An inhaler's lever carries the mouthpiece and swings 120 degrees. Datum: (x, y) from the housing's base centre; z forward from its mid-plane.

It turns at (−24.3, 51.5), where the housing is 21.9 mm thick, on a pin with flats 3.2 mm apart, 4.6 mm wide, and 6.8 mm wide under its 7.4 mm head. The housing's top is an arc of 29.5 mm radius round (0, 39.2).

A piercer's plug, 12.08 × 6.08 mm and 2.6 mm long, presses in from below at x 0; its shoulder sits at y 72.5, its beads at y 74. It passes air through 28 mm². The patient draws at least 50 L/min at 4 kPa.

To keep the lever shut there is a housing opening, x 25.2 to 28.1 and z ±6.4, with a ledge facing down at (27.4, 50.4). Dose numerals lie under the lever at z 7 to 9.6. The closed cap leaves room up to y 85.

The thumb may force it open with 20 N, 56 mm from the pivot. Yearly: 2,000,000.

Stiffness, a clean mouthpiece and a snap latch point to ABS, drawn along the mouthpiece, whose two cores meet at the grid.

Two round cheeks, 20 mm across, straddle the housing. Forced open, the lever sees 20 N × 56 mm = 1.1 N·m. Two ribs under the deck, 1 mm thick, stiffen the part between the pivot's shoulder and the mouthpiece.

The mouthpiece flares from an oval tip of 23 × 12 mm. Two inlets of 4.4 mm give 30 mm², and a grid of ten holes gives 36 mm². In series with the piercer's 28 mm² they pass about 62 L/min at 4 kPa, with a coefficient of 0.7.

The socket has grooves for the piercer's beads. A window 6.4 mm wide beside the mouthpiece shows the numerals.

At the free end a latch, 12 mm wide and 1 mm thick, hooks under the ledge. Its corners are cut back 1.5 mm to find the opening despite side play. A thumb ledge and rows of pimples give grip.

The part in FreeCAD (millimetres):

```python
"""Lever."""

import FreeCAD as App
import Part
from FreeCAD import Vector
from math import acos, asin, cos, degrees, radians, sin, sqrt, tan

wall = 1.4
gap = 0.25
draft = 0.6
lean = tan(radians(draft))
half, step = 13, 11.5  # half thickness; the same where cap and door lap over
right_c, right_r, right_crown, right_corner = Vector(-31.5, 37.5), 65, 32, 4
left_c, left_r, left_corner = Vector(23.4, 37.5), 59, 3
scoop_angle, scoop_r, scoop_deep, scoop_crown = 19, 28, 0.75, 150
saddle_y, saddle_r = 99.6, 33  # the curve on which the cap's rim sits
arch_c, arch_r, arch_from, arch_to, end_slope, end_r = Vector(0, 39.2), 29.5, 36, 109, 19, 1.2
pivot, hub_r, lobe_r = Vector(-24.3, 51.5), 10, 6.2
edge_r = 0.5
mouth_rows = [(70.5, 18.7, 7.8), (73, 16.7, 7.2), (75, 15.4, 6.9), (78, 13.7, 6.6), (81, 12.3, 6.3), (83.7, 11.5, 6.1)]
deck_l, deck_y, inlet_x, inlet_d, window_w, window_z, foot_r = 40, 71, 15.9, 4.4, 6.4, 6.9, 1.5
pimple_r, pimple_high, pimple_angle, pimple_step, pimple_pitch, pimple_rows = 1.1, 0.4, 29.2, 2.1, 2.4, (2, 3, 4, 3, 4, 3, 2)
ledge_x, ledge_y, ledge_t, ledge_r = 30.8, 61.9, 1.1, 13
hollow_rows = [(69, 18, 5.9), (74, 14.5, 5.6), (78.5, 12, 5.3)]
lever_swing, cheek_in = 120, 11.3
brace_x, brace_long, brace_low, brace_z, brace_t, brace_r = -17, 25, 65.5, 6.9, 1, 0.5
socket_l, socket_w, socket_y, seat, ring_y, ring_high, grid_t = 12, 6, 72.5, 2.8, 74, 0.2, 1
latch_x, latch_t, latch_w, latch_barb, latch_lead, keeper_y = 26.4, 1, 12, 0.65, 1.5, 50.5
head_d, head_t = 7.4, 0.8
key_d = 4.6
wing_d = 6.8
key_t = 3.2
key_play = 0.04
barb_seat = 0.6


def polar(r, angle):
    return Vector(r * cos(radians(angle)), r * sin(radians(angle)), 0)


arch_end = arch_c + polar(arch_r, arch_from)


def outline(start, *legs):
    """A closed wire; each leg is the end of a line, or the middle and end of an arc."""
    edges, at = [], start
    for leg in legs + (start,):
        if isinstance(leg, tuple):
            edges.append(Part.Arc(at, leg[0], leg[1]).toShape())
            at = leg[1]
        else:
            edges.append(Part.LineSegment(at, leg).toShape())
            at = leg
    return Part.Wire(edges)


def spin(profile, centre, way=1):
    """A profile of radius and height, revolved about an axis along z through a centre."""
    solid = Part.Face(profile).revolve(Vector(0, 0, 0), Vector(0, 1, 0), 360)
    solid.Placement = App.Placement(centre, App.Rotation(90 - 90 * way, 0, 90))
    return solid


def block(x0, x1, y0, y1, z0, z1):
    return Part.makeBox(x1 - x0, y1 - y0, z1 - z0, Vector(x0, y0, z0))


def rounded(length, width, r, y):
    """A rectangle with round corners at height y, or a slot if r is half the width."""
    x, z = length / 2 - r, width / 2 - r
    if z > 1e-6:
        corners, sweep = ((x, z), (-x, z), (-x, -z), (x, -z)), 90
    else:
        corners, sweep = ((x, 0), (-x, 0)), 180
    legs = []
    for k, (cx, cz) in enumerate(corners):
        first = 90 - sweep + k * sweep
        a, b, c = [
            Vector(cx + r * cos(radians(angle)), y, cz + r * sin(radians(angle)))
            for angle in (first, first + sweep / 2, first + sweep)
        ]
        legs += [a, (b, c)]
    return outline(*legs)


def bar(length, width, r, y0, y1, way=0):
    """A bar with round corners from y0 up to y1; the draft narrows it if way is 1 and widens it if -1."""
    foot = rounded(length, width, r, y0)
    if way == 0:
        return Part.Face(foot).extrude(Vector(0, y1 - y0, 0))
    t = way * (y1 - y0) * lean
    return Part.makeLoft([foot, rounded(length - 2 * t, width - 2 * t, r - t, y1)], True, True)


def tower(rows):
    """A loft through ellipses, each given by its height and half axes."""
    wires = [
        Part.Wire(Part.Ellipse(Vector(a, y, 0), Vector(0, y, -b), Vector(0, y, 0)).toShape())
        for y, a, b in rows
    ]
    return Part.makeLoft(wires, True, False, False, 8)


def end_y(x):
    """Height of the sloping face on which the lever's free end shuts."""
    return arch_end.y + (x - arch_end.x) * tan(radians(end_slope))


def barrel(inset=0):
    """The outer form that shells, lever and door share, or that form less a wall."""
    sides = []
    z = half - inset
    for centre, way, r, crown, corner in ((right_c, -1, right_r, right_crown, right_corner), (left_c, 1, left_r, left_r, left_corner)):
        crown_c = Vector(r - crown, 0, 0)
        r, crown, corner = r - inset, crown - inset, corner - inset
        corner_c = crown_c + Vector(sqrt((crown - corner) ** 2 - (z - corner) ** 2), z - corner, 0)
        angle = degrees(asin((z - corner) / (crown - corner)))
        upper = [crown_c + polar(crown, angle), corner_c + polar(corner, (angle + 90) / 2), corner_c + Vector(0, corner, 0)]
        lower = [Vector(p.x, -p.y, 0) for p in upper]
        profile = outline(
            Vector(0, -z, 0),
            lower[2],
            (lower[1], lower[0]),
            (Vector(r, 0, 0), upper[0]),
            (upper[1], upper[2]),
            Vector(0, z, 0),
        )
        x = -way * 25
        sides.append(
            spin(profile, centre, way).common(
                block(x - 25, x + 25, centre.y - 42, centre.y + 42, -1.5 * half, 1.5 * half)
            )
        )
    form = sides[0].fuse(sides[1]).removeSplitter()
    centre = right_c + polar(right_r - scoop_deep + scoop_r, scoop_angle)
    z = 1.5 * half
    x = scoop_r + scoop_crown - sqrt((scoop_crown - inset) ** 2 - z**2)
    scoop = spin(  # thumb scoop
        outline(
            Vector(0, -z, 0),
            Vector(x, -z, 0),
            (Vector(scoop_r + inset, 0, 0), Vector(x, z, 0)),
            Vector(0, z, 0),
        ),
        centre,
    )
    return form.cut(scoop)


def saddle(grow=0):
    """All that lies above the cap's seat."""
    s, c = sin(radians(30)), cos(radians(30))
    circle = Part.makeCircle(saddle_r + grow, Vector(0, saddle_y * c, -saddle_y * s), Vector(0, s, c))
    return Part.Face(Part.Wire(circle)).revolve(Vector(0, 0, 0), Vector(1, 0, 0), 60)


# the space between the lever's cheeks, narrowing upward for draft
between_cheeks = Part.Face(
    outline(
        *[
            Vector(pivot.x - 90, pivot.y + y, side * (cheek_in - y * lean))
            for y, side in ((-70, -1), (70, -1), (70, 1), (-70, 1))
        ]
    )
).extrude(Vector(180, 0, 0))
under_stop = barrel().rotated(pivot, Vector(0, 0, 1), -lever_swing)  # the housing's side, where the open lever meets it


def housing():
    """The housing along its seam, with the gap round it; the barrel trims it left and right."""
    arch_left = arch_c + polar(arch_r, arch_to)
    far_left = arch_left + polar(40, arch_to + 90)
    face = Part.Face(
        outline(
            Vector(45, 0, 0),
            Vector(45, end_y(45), 0),
            arch_end,
            (arch_c + polar(arch_r, (arch_from + arch_to) / 2), arch_left),
            far_left,
            Vector(far_left.x, 0, 0),
        )
    )
    form = face.makeOffset2D(gap).extrude(Vector(0, 0, 2 * (half + 1))).translated(Vector(0, 0, -half - 1))
    edge = min(form.Edges, key=lambda e: e.CenterOfMass.distanceToPoint(arch_end))
    return form.makeFillet(end_r - gap, [edge])


def cheek_zone():
    """Where the shells are recessed for the lever's cheeks, less the gap: round the hub, then back round a lobe."""
    r, to_arch = hub_r + gap, arch_c - pivot
    a, b, d = r + lobe_r, arch_r - lobe_r, to_arch.Length
    turn = degrees(acos((a * a + d * d - b * b) / (2 * a * d)) - to_arch.getAngle(Vector(1, 0, 0)))
    lobe_c = pivot + polar(a, turn)
    lobe_top = lobe_c + polar(lobe_r, arch_to + 6)
    run_out = lobe_top + polar(2.4, arch_to - 84)
    face = Part.Face(
        outline(
            Vector(pivot.x, pivot.y - r, 0),
            (pivot + polar(r, -30), pivot + polar(r, turn)),
            (lobe_c + polar(lobe_r, 160), lobe_top),
            run_out,
            Vector(run_out.x, 80, 0),
            Vector(-50, 80, 0),
            Vector(-50, pivot.y - r, 0),
        )
    )
    return face.makeOffset2D(-gap, 2).extrude(Vector(0, 0, 2 * (half + 1))).translated(Vector(0, 0, -half - 1))


def key_hole(z, d=key_d):
    """The hole for the pivot pin, from z up: a round with two flats."""
    x = (key_t + key_play) / 2
    return Part.makeCylinder((d + key_play) / 2, half, Vector(pivot.x, pivot.y, z)).common(
        block(pivot.x - x, pivot.x + x, pivot.y - key_d, pivot.y + key_d, z - 1, z + half + 1)
    )


floor, (tip_y, tip_a, tip_b) = hollow_rows[-1][0], mouth_rows[-1]

# the hollow under shoulders, deck and mouthpiece
x, z = deck_l / 2 - 1, step - wall * 0.85
low, high = deck_y - 11, deck_y - wall * 0.93
t = (high - low) * lean
under_deck = Part.makeWedge(-x, low, -z, -z + t, -x + t, x, high, z, z - t, x - t)
room = barrel(wall).cut(saddle(wall)).fuse(under_deck).fuse(tower(hollow_rows))

# two ribs carry the open stop's bending from shoulder to mouthpiece
ribs = [
    bar(brace_long, brace_t, brace_t / 2, brace_low, brace_low + 10, -1).translated(Vector(brace_x, 0, side * brace_z))
    for side in (-1, 1)
]
room = room.cut(ribs).removeSplitter()
rib_edges = [
    e
    for e in room.Edges
    if abs(abs(e.CenterOfMass.z) - brace_z) < brace_t
    and e.CenterOfMass.y > brace_low + 1
    and abs(e.tangentAt((e.FirstParameter + e.LastParameter) / 2).y) < 0.9
]
room = room.makeFillet(brace_r, rib_edges)
room = room.fuse(under_stop).fuse(housing()).common(between_cheeks)

# socket for the piercer
room = (
    room.cut(bar(socket_l + 2, socket_w + 2, 2, socket_y, floor + 0.5, -1))
    .fuse(bar(socket_l, socket_w, 1, socket_y, socket_y + seat))
    .fuse(bar(socket_l, socket_w, 1, socket_y + seat, floor, 1))
)
grooves = [  # grooves for its beads
    Part.makeCylinder(
        0.6,
        socket_l - 3,
        Vector(side * (socket_l - 3) / 2, ring_y, side * (socket_w / 2 + ring_high - 0.6)),
        Vector(-side, 0, 0),
    )
    for side in (-1, 1)
]
room = room.multiFuse(grooves).removeSplitter()

deck = block(-deck_l / 2, deck_l / 2, deck_y - 11, deck_y, -step, step)
deck = deck.makeFillet(
    edge_r,
    [e for e in deck.Edges if e.CenterOfMass.y > deck_y - 0.01 and abs(e.CenterOfMass.z) > step - 0.01],
)
piece = (
    barrel()
    .cut(saddle())
    .fuse(deck)
    .common(block(-44, 44, pivot.y, pivot.y + 40, -half - 1, half + 1))
    .cut(housing().cut(cheek_zone()))  # the flanks follow the housing
    .fuse(Part.makeCylinder(hub_r, 2 * half, Vector(pivot.x, pivot.y, -half)))
)

mouth = block(-deck_l / 2 - 1, deck_l / 2 + 1, deck_y - 1, deck_y, 1 - step, step - 1).fuse(tower(mouth_rows))
mouth = mouth.makeFillet(
    foot_r,
    [e for e in mouth.Edges if abs(e.CenterOfMass.y - deck_y) < 0.01 and not isinstance(e.Curve, Part.Line)],
)
mouth = mouth.cut(tower([(floor + grid_t, tip_a - 1.5, tip_b - 1.5), (tip_y, tip_a - 1.2, tip_b - 1.2)]))
mouth = mouth.makeFillet(0.4, [e for e in mouth.Edges if e.CenterOfMass.y > tip_y - 0.01])
piece = piece.fuse(mouth)

# grip
pimples = []
for column, count in enumerate(pimple_rows):
    z = (column - len(pimple_rows) // 2) * pimple_pitch
    r = right_r - right_crown + sqrt((right_crown + pimple_high - pimple_r) ** 2 - z * z)
    for k in range(count):
        centre = polar(-r, pimple_angle + (k - (count - 1) / 2) * pimple_step) + Vector(0, 0, z)
        pimples.append(Part.makeSphere(pimple_r, centre))
grip = Part.Compound(pimples)
grip.Placement = App.Placement(right_c, App.Rotation(Vector(0, 0, 1), 180))
piece = piece.fuse(grip)

# thumb ledge, a crescent
ledge = (
    Part.makeCylinder(15, 5, Vector(ledge_x - 3.8, ledge_y - 15, 0), Vector(1, 0, 0))
    .cut(Part.makeCylinder(21, 5, Vector(ledge_x - 3.8, ledge_y - ledge_t - 21, 0), Vector(1, 0, 0)))
    .common(Part.makeCylinder(ledge_r, 6, Vector(ledge_x - ledge_r, ledge_y + 3, 0), Vector(0, -1, 0)))
)
piece = piece.fuse(ledge).cut(room)

# grid
grid = []
for column in range(-2, 3):
    for side in (-1, 1):
        x, z = column * 2.3, side * 1.6
        grid.append(block(x - 0.75, x + 0.75, floor - 0.5, floor + grid_t + 0.5, z - 1.2, z + 1.2))
piece = piece.cut(grid)

# air inlets and dose window
inlets = [
    Part.makeCylinder(inlet_d / 2, 12, Vector(x, deck_y - 3, 0), Vector(0, 1, 0))
    for x in (-inlet_x, inlet_x)
]
window = bar(window_w, 8, 1.2, deck_y - 3, deck_y + 9).translated(Vector(0, 0, window_z + 4))
piece = piece.cut(inlets).cut(window)

# latch, whose shoulder stops the shut lever
out, low = latch_x + latch_t, keeper_y - 2.3
tip = [(latch_x + 0.1, low), (out - 0.1, low), (out + latch_barb, keeper_y - 0.9), (out + latch_barb, keeper_y - latch_barb), (out, keeper_y)]
root = [(out, end_y(out)), (out + 1.4, end_y(out + 1.4)), (latch_x + 0.4, 64), (latch_x - 0.05, 64)]
latch = Part.Face(outline(*[Vector(x, y, -latch_w / 2) for x, y in tip + root])).extrude(Vector(0, 0, latch_w))
lead = Part.Face(  # its corners lead it into the housing, whatever the lever's side play
    outline(
        *[
            Vector(latch_x - 5, low + y, side * (latch_w / 2 - latch_lead + 0.6 * y))
            for y, side in ((-5, -1), (20, -1), (20, 1), (-5, 1))
        ]
    )
).extrude(Vector(15, 0, 0))
piece = piece.fuse(latch.common(lead))

piece = piece.cut(key_hole(-half))
piece = piece.cut(key_hole(0, wing_d))  # the front cheek drives the pin by its wings
for z, d, deep in ((half, head_d + 0.3, head_t), (-half, key_d + 1, barb_seat)):  # seats for the pin's head and barbs
    piece = piece.cut(Part.makeCylinder(d / 2, 2 * deep, Vector(pivot.x, pivot.y, z - deep)))

result = piece.removeSplitter()
Part.show(result)
```
